Turned clockwise by a 200 mm hand crank, this part must drive a 68 mm long nut and its breaker truck 612 mm rearward against 3 kN, with at most 120 turns and 80 N, and hold the truck when let go. Measured rearward from the panel's face, the crank's 14 mm square socket covers -14 to 4, and a lock plate's 15 mm notch grips the same square at -13.3 to -8.3; an M20 x 1 locknut, two thrust bearings and a bush of 20 mm bore fill 4 to 54, then a 1 mm shim; and the nut works from 172 to 852, where an M10 screw draws a collar, bored 20 mm and 15 mm deep, onto a 1 mm end shim. Truck plates with 32 mm holes pass along it, a jammed truck means 30 N m and 9 kN either way, and 1,000 a year work in dust with yearly grease.

Moving 612 mm in 120 turns needs a lead of at least 5.1 mm, and holding the truck needs a small lead angle. The screw is turned from C45 with a left-hand Tr30 x 6 thread: 102 turns, and 4 degrees, which holds while friction exceeds about 0.07. A 12 mm lead would mean 8 degrees and could run back when greased. Racking takes 3,000 N x 13.5 mm x tan(4 + 9 degrees) = 9 N m, or 47 N at the crank before bearing friction.

At service about 740 mm is in compression. The 23 mm root buckles at roughly 52 kN, against 9 kN, so the rear end needs no bearing.

The step from 20 to 30 mm at 55 mm takes the forward thrust, the locknut the rearward. The thread ends 2 mm short of the collar, so the collar seats on its shim. A 22.5 mm relief lets the threading tool run out, and a bar through the 6 mm cross hole holds the screw while the locknut is tightened.

CAD program (FreeCAD, mm):

```python
"""Lead screw."""

import FreeCAD as App
import Part
from FreeCAD import Vector
from math import radians, tan

THICK = 8
LEAD_IN = 0.8
TAP_DEPTH, TAP_DRILL_DEPTH = 15, 20  # blind threads
TAP_DRILL = {4: 3.3, 5: 4.2, 6: 5, 8: 6.8, 10: 8.5}
SCREW_D = 30
SCREW_FRONT = -14
TOMMY_D = 6
TOMMY_Y = 148
STROKE, LEAD = 612, 6  # 102 whole turns
ROOT_D = 23
NUT_ROOT_D = 31
ROOT_W = 2
FLANK = 15
THREAD_CHAMFER = 4
RELIEF_YS, RELIEF_D = (160, 170), 22.5
SQUARE, SQUARE_D, SQUARE_END = 14, 18, 4  # takes a crank with a 14 mm square socket, its nose 22 to 23 outside
JOURNAL_D = 20
LOCKNUT_H = 10
JOURNAL_FIT = JOURNAL_D - 0.03  # f7
RACE_H = 2.75
NEEDLES_H = 2
THRUST_H = 2 * RACE_H + NEEDLES_H
WEB_L = 25
WEB_Y = SQUARE_END + LOCKNUT_H + THRUST_H
THRUST_YS = (WEB_Y - THRUST_H, WEB_Y + WEB_L)
SHIM_T = 1  # DIN 988, picked from 0.3 to 1.8 for each end stop so that the square stands upright there
SHOULDER_Y = THRUST_YS[1] + THRUST_H + SHIM_T
SLEEVE_END = 58
CAGE_SIDE_L = 90
NUT_L = 68
CAGE_Y = SLEEVE_END + THICK
CAGE_BACK_Y = CAGE_Y + CAGE_SIDE_L
TRUCK_Y = CAGE_BACK_Y + THICK
NUT_Y = TRUCK_Y + THICK
STOP_Y = NUT_Y + NUT_L + STROKE
STOP_BORE_L = 15
THREAD_END, SCREW_END = STOP_Y - 2 * SHIM_T, STOP_Y + STOP_BORE_L - SHIM_T


def barrel(d, start, end):
    """A length of one diameter along z."""
    return Part.makeCylinder(d / 2, end - start, Vector(0, 0, start))


def blind_thread(d, mouth, depths=(TAP_DEPTH, TAP_DRILL_DEPTH)):
    return [barrel(d, mouth - depths[0], mouth), barrel(TAP_DRILL[d], mouth - depths[1], mouth)]


def thread_groove(root_d, crest_d, start, turns):
    """The left-hand trapezoidal groove."""
    mouth = ROOT_W + abs(crest_d - root_d) * tan(radians(FLANK))
    helix = Part.makeLongHelix(LEAD, turns * LEAD, root_d / 2, 0, True)
    corners = [(root_d / 2, -ROOT_W / 2), (crest_d / 2, -mouth / 2), (crest_d / 2, mouth / 2), (root_d / 2, ROOT_W / 2)]
    profile = Part.makePolygon([Vector(x, 0, z) for x, z in corners + corners[:1]])
    groove = Part.Wire(helix.Edges).makePipeShell([profile], True, True)
    return groove.translated(Vector(0, 0, start))


journal_r = JOURNAL_FIT / 2
outline = [
    (0, SQUARE_END),
    (journal_r - LEAD_IN, SQUARE_END),
    (journal_r, SQUARE_END + LEAD_IN),
    (journal_r, SHOULDER_Y),
    (SCREW_D / 2, SHOULDER_Y),
    (SCREW_D / 2, RELIEF_YS[0]),
    (RELIEF_D / 2, RELIEF_YS[0]),
    (RELIEF_D / 2, RELIEF_YS[1]),
    (SCREW_D / 2, RELIEF_YS[1]),
    (SCREW_D / 2, THREAD_END - THREAD_CHAMFER),
    (SCREW_D / 2 - THREAD_CHAMFER, THREAD_END),
    (journal_r, THREAD_END),
    (journal_r, SCREW_END - LEAD_IN),
    (journal_r - LEAD_IN, SCREW_END),
    (0, SCREW_END),
]
profile = Part.makePolygon([Vector(r, 0, z) for r, z in outline + outline[:1]])
screw = Part.Face(profile).revolve(Vector(0, 0, 0), Vector(0, 0, 1), 360)

square = Part.makeBox(SQUARE, SQUARE, SQUARE_END - SCREW_FRONT, Vector(-SQUARE / 2, -SQUARE / 2, SCREW_FRONT))
screw = screw.fuse(square.common(barrel(SQUARE_D, SCREW_FRONT, SQUARE_END)))

# a bar holds the screw here while its locknut is set
tommy_hole = Part.makeCylinder(TOMMY_D / 2, 2 * SCREW_D, Vector(0, -SCREW_D, TOMMY_Y), Vector(0, 1, 0))
screw = screw.cut(tommy_hole)
for tool in blind_thread(10, SCREW_END):
    screw = screw.cut(tool)
screw = screw.cut(thread_groove(ROOT_D, NUT_ROOT_D, NUT_Y - LEAD, (STOP_Y - NUT_Y) // LEAD + 2))

result = screw
Part.show(result)
```
